We need the soft face of a vacuum cup that lifts grained mouldings and sawn boards. It sits under the cup's body and closes the gap to the work.

Take the body's underside as datum. It is flat, square to the axis, and reaches from 17 to 31 mm diameter; inside that it opens upward into the air way. The body is silicone; we prime the sponge and glue it on with a closed film of silicone adhesive, 0.2 mm thick, which also seals the vacuum. There is room for 9 mm between this face and the work, and nothing may stand out beyond 35 mm diameter.

The face must take up isolated high spots of 3 mm. The cup works at 0.6 bar of vacuum and is rated at 8.4 N; allow for 16.9 N. Work is at up to 80 °C. We make 50,000 a year. The shop can cut soft sheet flat but has no way to shape it afterwards.

High spots of 3 mm set the thickness. I let the sponge give half of it, so 7 mm offers 3.5 mm. Closed-cell EPDM foam is soft and lets no air through its own body.

The shop can't shape cut sheet and the body's face is flat, so the part is a plain washer, cut in one stroke by two concentric blades on a steel-rule die. Its 31 mm outside matches the body, which backs it to the rim.

The 12 mm hole leaves 9.5 mm of sponge to bridge the grain, of which the inner 2.5 mm hangs free of the body. The backed band is 528 mm², so 16.9 N pulls on it with only 0.032 MPa.

The small hole has a price: if the seal forms only at its edge, the grip is 0.06 × 113 = 6.8 N, below the rating. Samples must be pulled off a plate.

CAD program (CadQuery, mm):

```python
"""Ring A. Z = 0 is the face that meets the work; the back, at Z = 7, is glued under the body."""

import cadquery as cq

# A die-cut washer.
d = 31
hole_d = 12
t = 7

result = cq.Workplane("XY").circle(d / 2).circle(hole_d / 2).extrude(t)
```
